- Housing of a needle valve that holds a hydrogen process at 120 to 250 Torr. Pumping down to 0.02 mbar goes round the needle through an outside bypass valve.
- Datum: the middle of the vertical pipe axis. KF25 joints at 90 mm above and below; gas flows down.
- The needle, 5.96 mm, enters level from the front. It runs in a 12 × 12 mm bush, an O-ring 5.5 × 2 mm and a pressed plastic seat, 6.58 × 5 mm with a 3.5 mm bore.
- The actuator's mount bolts on 30 mm in front, with M3 screws on a 31 mm square. It can push the needle's head against the bush with 200 N.
- A hanger holds the back, 30 mm behind, by two M5 screws 28 mm apart.
- The bypass's 28 mm tubes are welded to the right side, 52 mm above and below the middle.
- 20 a year.

Needle, bush and seat must share one axis, so their bores step down from the front, 11.98 to 4.5 mm, and are cut in one set-up. The bush rests on a shoulder of about 48 mm², which takes the actuator's 200 N at 4.2 MPa. The O-ring's bore is 9.1 mm: (9.1 − 5.96) / 2 = 1.57 mm for a 2 mm cord, a squeeze of about 21%.

Two 8 mm drillings, offset 7.5 mm to the front and to the back, bring gas ahead of the seat and take it away behind. Each has 50 mm² against the seat's 9.6 mm², so the needle sets the flow. The bypass ports are 22 mm and open into the 24 mm end bores, clear of the needle.

The body is 304L flat bar, 44 × 60 mm, which welds well and stays tight under vacuum. The 60 mm puts actuator and hanger directly on its faces. The block is 144 mm high, and both KF25 ends are turned from the same piece, each 18 mm long to leave room for a clamp.

CAD program (OpenSCAD, mm):

```openscad
// Throttle body. The gas comes down in front of the seat, passes it along y, and leaves behind it.

$fn = 96;
eps = 0.01;

KF = [40, 26.2, 28, 24];  // ISO 2861, size 25: outside, recess, tube, bore
KF_GAP = 3.9;
KF_RECESS = 2.5;
KF_ARM = 50;
SLIP = 0.1;  // play of what is welded or brazed into a hole
NEMA17 = 31;
THROTTLE_L = 180;
THROTTLE_BLOCK = [44, 60, 144];
THROTTLE_BORES = [[11.98, 12], [9.1, 14.7], [7, 28], [6.5, 33], [4.5, 37]];  // bush, O-ring, needle's room, seat, outlet
BYPASS_Z = KF_ARM + KF_GAP / 2;
BYPASS_SOCKET = 2;
BYPASS_BORE = 22;
THROTTLE_PORT_DEPTH = 52;
THROTTLE_WAY_D = 8;
THROTTLE_WAY_Y = 7.5;
THROTTLE_WAY_L = 41;
THROTTLE_FRONT = -THROTTLE_BLOCK[1] / 2;

// Directions, as rotations of z
BACK = [-90, 0, 0];
FRONT = [90, 0, 0];
LEFT = [0, -90, 0];
DOWN = [180, 0, 0];

module hole(d, depth, point = [0, 0, 0], along = [0, 0, 0]) {
    translate(point) rotate(along)
        translate([0, 0, -eps]) cylinder(d = d, h = depth + eps);
}

// A deep blind hole that ends in the drill's point.
module drilled(d, depth, point, along) {
    translate(point) rotate(along)
        rotate_extrude()
            polygon([[0, -eps], [d / 2, -eps], [d / 2, depth], [0, depth + 0.3 * d]]);
}

// The outside of a KF flange (ISO 2861) whose face looks along z, on a tube of that length.
module kf_end(length) {
    d = KF[0];
    tube = KF[2];
    rotate_extrude()
        polygon([
            [0, 0], [d / 2, 0], [d / 2, -3],
            [tube / 2, -3 - tan(15) * (d - tube) / 2],
            [tube / 2, -length], [0, -length]
        ]);
}

// Flange recess, port and the way on to the seat, from the upper end.
module port() {
    face = [0, 0, THROTTLE_L / 2];
    hole(KF[1], KF_RECESS, face, DOWN);
    hole(KF[3], THROTTLE_PORT_DEPTH, face, DOWN);
    drilled(THROTTLE_WAY_D, THROTTLE_WAY_L,
            face - [0, THROTTLE_WAY_Y, THROTTLE_PORT_DEPTH], DOWN);
}

difference() {
    union() {
        cube(THROTTLE_BLOCK, center = true);
        for (a = [0, 180])
            rotate([a, 0, 0])
                translate([0, 0, THROTTLE_L / 2]) kf_end(THROTTLE_PORT_DEPTH);
    }

    for (a = [0, 180])
        rotate([a, 0, 0]) port();

    for (z = [-BYPASS_Z, BYPASS_Z]) {
        bypass = [THROTTLE_BLOCK[0] / 2, 0, z];
        hole(BYPASS_BORE, THROTTLE_BLOCK[0] / 2, bypass, LEFT);
        hole(KF[2] + SLIP, BYPASS_SOCKET, bypass, LEFT);
    }

    for (b = THROTTLE_BORES)
        hole(b[0], b[1], [0, THROTTLE_FRONT, 0], BACK);

    for (x = [-1, 1], z = [-1, 1])
        hole(3, 8, [x * NEMA17 / 2, THROTTLE_FRONT, z * NEMA17 / 2], BACK);

    for (x = [-14, 14])
        hole(5, 14, [x, -THROTTLE_FRONT, 0], FRONT);
}
```
